The tilting head of a robot's wrist needs its central body. It swings between two cheeks 76 mm apart. Positions lie along the tilt axis, from the middle between the cheeks; the housing's wall is 84 mm behind the axis.

- Main bearing: bore 80, from −107 to −91, its inner ring clamped by a disc with eight M5 screws on 68.
- Driving bevel wheel: bore 84, seat at −73, ten M6 screws on 97. Its pinion's end stands 58 behind the axis, from −75 to −49.
- Lip seals: on 130 mm at −45 to −38, on 120 mm at 38 to 45.
- Inside: two ball bearings, 47 outside, from −84.2 to −43, and a mitre gear pair sweeping a radius of 51. All go in from the positive end.
- In the mouth of the positive end: a second bevel wheel, carried by the housing, which drives the mitre gears. It is 96 across at 36, and 111 at 43 to 45.
- In front: the tool's neck, spigot 66, seat 55 ahead of the axis, four M8 at ±43.3 across and ±25 along.

Peak moment 500 Nm any way. Oil inside, dust outside. 1,500 a year.

Nearly every interface is round about one axis, so the body is turned. It comes from continuously cast ductile iron bar, which is dense enough to hold oil and needs no core. One cross bore and a milled flat then take the neck.

The drum is 148 mm across and 72 long, 2 mm clear of each cheek and 10 mm clear of the housing's wall. Its 104 mm cavity clears the gears by 1 mm and opens toward the positive end for assembly. There its mouth flares to 114 mm, over 1 mm clear of the housing's bevel wheel. Beside the driving wheel's pinion the body is 110 mm across, 3 mm clear of the pinion's end.

Toward the negative end the body steps down from seal track to wheel seat to bearing journal, so each part slides on in turn. The journal ends 0.2 mm short of the bearing, so the disc clamps the ring.

The weakest section, the journal with 80 mm outside and 36 inside, sees 500,000 / 48,200 = 10 MPa. Stiffness and true seats matter more than strength. An oil plug sits at the back, and a small gauge hole marks the axis's zero.

CAD program (FreeCAD, mm):

```python
"""Tilt body."""

import math

import FreeCAD as App
import Part
from FreeCAD import Vector

X, Y, Z = Vector(1, 0, 0), Vector(0, 1, 0), Vector(0, 0, 1)
COARSE = {5: 0.8, 6: 1, 8: 1.25}
DRILL_POINT = 0.3
TAP_RUN_OUT = 3  # pitches
LEAD_IN = 0.5
SNUG = 0.01
SLIP = 0.04
NIP = 0.2  # a clamped bearing ring stands so far out of its seat


def polar(radius, angle):
    return radius * math.cos(math.radians(angle)), radius * math.sin(math.radians(angle))


def circle(d, count, first=0):
    return [polar(d / 2, first + k * 360 / count) for k in range(count)]


def corners(u, v):
    return [(a * u, b * v) for a, b in ((1, 1), (-1, 1), (-1, -1), (1, -1))]


TILT_BEARING_WIDTH = 16  # crossed roller bearing RB8016, 80 x 120 x 16
PLUG_THREAD = 12
PLUG_PITCH = 1.5
GAUGE_HOLE = (5, 6)  # diameter, depth

COVER_LEVEL = -95
TILT_SHOULDER = -73
TILT_END = COVER_LEVEL - 12
TILT_FLAT = 55
TILT_BODY = [  # half section (r, z); a third value chamfers the corner
    (40 + SNUG / 2, TILT_END + NIP, LEAD_IN),
    (40 + SNUG / 2, TILT_END + TILT_BEARING_WIDTH),
    (42 - SLIP / 2, TILT_END + TILT_BEARING_WIDTH, LEAD_IN),
    (42 - SLIP / 2, TILT_SHOULDER),
    (55, TILT_SHOULDER, LEAD_IN),
    (55, -45),
    (65, -45, LEAD_IN),
    (65, -36),
    (74, -36, LEAD_IN),
    (74, 36, LEAD_IN),
    (60, 36),
    (60, 45, LEAD_IN),
    (57, 45, LEAD_IN),
    (57, 43),
    (52, 38),
    (52, -18),
    (40, -38),
    (40, -43),
    (23.5, -43, LEAD_IN),
    (23.5, -84.2),
    (18, -84.2, LEAD_IN),
    (18, TILT_END + NIP, LEAD_IN),
]
TILT_CROWN_BOLTS, TILT_DISC_BOLTS, NECK_BOLTS = circle(97, 10, 18), circle(68, 8, 22.5), corners(*polar(50, 60))


def turned(profile):
    """Revolves a half section (radius, level) about the z axis."""
    points = []
    for a, b, c in zip([profile[-1], *profile], profile, [*profile[1:], profile[0]]):
        corner = Vector(b[0], 0, b[1])
        if b[2:]:
            back = (Vector(a[0], 0, a[1]) - corner).normalize()
            on = (Vector(c[0], 0, c[1]) - corner).normalize()
            points += [corner + back * b[2], corner + on * b[2]]
        else:
            points.append(corner)
    face = Part.Face(Part.makePolygon(points + [points[0]]))
    return face.revolve(Vector(0, 0, 0), Z, 360)


def placed(tool, position, way):
    """A copy of the tool at a position, with its z axis pointing out of the side."""
    return tool.transformed(App.Placement(position, App.Rotation(Z, way)).toMatrix())


def tap(d, depth, pitch=None):
    """A threaded hole with its drilled hole, down from z = 0."""
    pitch = pitch or COARSE[d]
    drill = round(d - pitch + 0.01, 1)
    deep = depth + TAP_RUN_OUT * pitch
    return turned([(0, 0), (d / 2, 0), (d / 2, -depth), (drill / 2, -depth), (drill / 2, -deep), (0, -deep - DRILL_POINT * drill)])


# z is the tilt axis, x points ahead to the neck
body = turned(TILT_BODY)
cuts = []

# crown threads
tool = tap(6, 13)
cuts += [placed(tool, Vector(x, y, TILT_SHOULDER), -Z) for x, y in TILT_CROWN_BOLTS]

# clamp disc threads
tool = tap(5, 10 - NIP)
cuts += [placed(tool, Vector(x, y, TILT_END + NIP), -Z) for x, y in TILT_DISC_BOLTS]

# neck face
cuts.append(Part.makeBox(75 - TILT_FLAT, 140, 73, Vector(TILT_FLAT, -70, -36.5)))

# neck seat
depth = TILT_FLAT - 30
tool = turned([(0, 0), (33 + LEAD_IN, 0), (33, -LEAD_IN), (33, -depth), (0, -depth)])
cuts.append(placed(tool, Vector(TILT_FLAT, 0, 0), X))

# neck threads
tool = tap(8, 14)
cuts += [placed(tool, Vector(TILT_FLAT, v, u), X) for u, v in NECK_BOLTS]

# oil plug seat and thread
cuts.append(Part.makeCylinder(11, 4, Vector(-75, 0, 0), X))
cuts.append(placed(tap(PLUG_THREAD, 22, PLUG_PITCH), Vector(-71, 0, 0), -X))

# gauge hole
d, depth = GAUGE_HOLE
drill = d - 0.2
tool = turned([(0, 1), (d / 2, 1), (d / 2, -depth), (drill / 2, -depth), (0, -depth - DRILL_POINT * drill)])
cuts.append(placed(tool, Vector(0, -74, 26), -Y))

for cut in cuts:
    body = body.cut(cut)

result = body.removeSplitter()
Part.show(result)
```
